Two identical plates, 202 mm apart, tie a bicycle fork's two legs to its steerer, so 6,000 are needed a year. From the steerer's axis, the legs stand 44 mm forward and 78 mm to each side, all parallel. The steerer is 28.6 mm across and the painted legs 32 mm, and everything must come apart with a hex key. Behind the steerer a 32 mm frame tube climbs through the upper plate's level from about 54 mm out, and the fork must turn at least 60 degrees each way before touching it. A hard stop loads each plate with 1.4 kN fore and aft, and a one-handed push at full lock asks it to hold 68 Nm on the steerer. Rain and salt reach it.

Three parallel tubes to grip, and to release, call for split bores with pinch screws. The plate is 6061-T6, 20 mm thick, with one outline through the full thickness: a flat blank, then milled bores and slits, drilled and tapped holes, and powder coat. The bores and threads are masked from the coat: even 0.06 mm a side would close the steerer's bore to about 28.5 mm and keep the steerer out.

Each bore sits in a ring of 23 mm radius, which leaves 8.7 mm of wall at the steerer and 6.8 mm at the legs. The leg bores are 32.3 mm, so that a painted tube passes. Webs 28 mm wide join the rings.

All ears point back and end 35 mm behind their bores, short of the frame tube when the fork is straight. One M6 screw closes each 3 mm slit. At 8 kN and a friction of 0.15, the steerer's clamp holds about 4 x 0.15 x 8,000 x 14.3 = 69 Nm, barely more than is asked, so it needs a slip test.

The model, in CadQuery:

```python
"""Clamp plate."""

import math
import cadquery as cq

LEG_AHEAD = 44
LEG_Y = 78
LEG_D = 32
STEERER_D = 28.6
PLATE_T = 20
PLATE_RING, PLATE_WEB, PLATE_SLIT, EAR_HALF, EAR_L, PINCH_AT = 23, 28, 3, 13, 35, 25


def turned(profile):
    return cq.Workplane("XZ").polyline(profile).close().revolve(360, (0, 0, 0), (0, 1, 0))


TAP_DRILL = {5: 4.2, 6: 5, 8: 6.8, 10: 8.5}


def tapped(d, depth):
    """A blind tapped hole down from z = 0: thread, the drill's run-on and its point."""
    core, end = TAP_DRILL[d] / 2, -depth - d / 2
    return turned([(0, 0), (d / 2, 0), (d / 2, -depth), (core, -depth), (core, end), (0, end - 0.6 * core)])


LEG_BORE = LEG_D + 0.3  # passes the painted tube
CLAMPS = [(0, 0, STEERER_D, -1), (LEG_AHEAD, -LEG_Y, LEG_BORE, -1), (LEG_AHEAD, LEG_Y, LEG_BORE, 1)]  # x, y, bore, side of the screw's head
PINCH_TAP = 14


def pinch_hole(slit, ear=EAR_HALF):
    """Clear through the first ear, tapped M6 in the second."""
    clearance = cq.Workplane("XY").circle(3.3).extrude(-ear)
    return clearance.union(tapped(6, PINCH_TAP + slit).translate((0, 0, slit / 2 - ear)))


def plate_blank():
    blank = cq.Workplane("XY")
    for x, y, _, _ in CLAMPS:
        ring = cq.Workplane("XY").center(x, y).circle(PLATE_RING).extrude(PLATE_T)
        ear = (
            cq.Workplane("XY")
            .center(x - EAR_L / 2, y)
            .rect(EAR_L, 2 * EAR_HALF)
            .extrude(PLATE_T)
            .edges("|Z")
            .fillet(3)
        )
        blank = blank.add(ring.union(ear))
        if y:
            web = (
                cq.Workplane("XY")
                .rect(math.hypot(x, y), PLATE_WEB)
                .extrude(PLATE_T)
                .rotate((0, 0, 0), (0, 0, 1), math.degrees(math.atan2(y, x)))
                .translate((x / 2, y / 2, 0))
            )
            blank = blank.add(web)
    return blank.combine()


plate, hole = plate_blank(), pinch_hole(PLATE_SLIT)
for x, y, d, head in CLAMPS:
    bore = cq.Workplane("XY").center(x, y).circle(d / 2).extrude(PLATE_T)
    slit = cq.Workplane("XY").center(x - EAR_L / 2, y).rect(EAR_L, PLATE_SLIT).extrude(PLATE_T)
    pinch = hole.rotate((0, 0, 0), (1, 0, 0), -90 * head).translate(
        (x - PINCH_AT, y + head * EAR_HALF, PLATE_T / 2)
    )
    plate = plate.cut(bore).cut(slit).cut(pinch)

result = plate
```
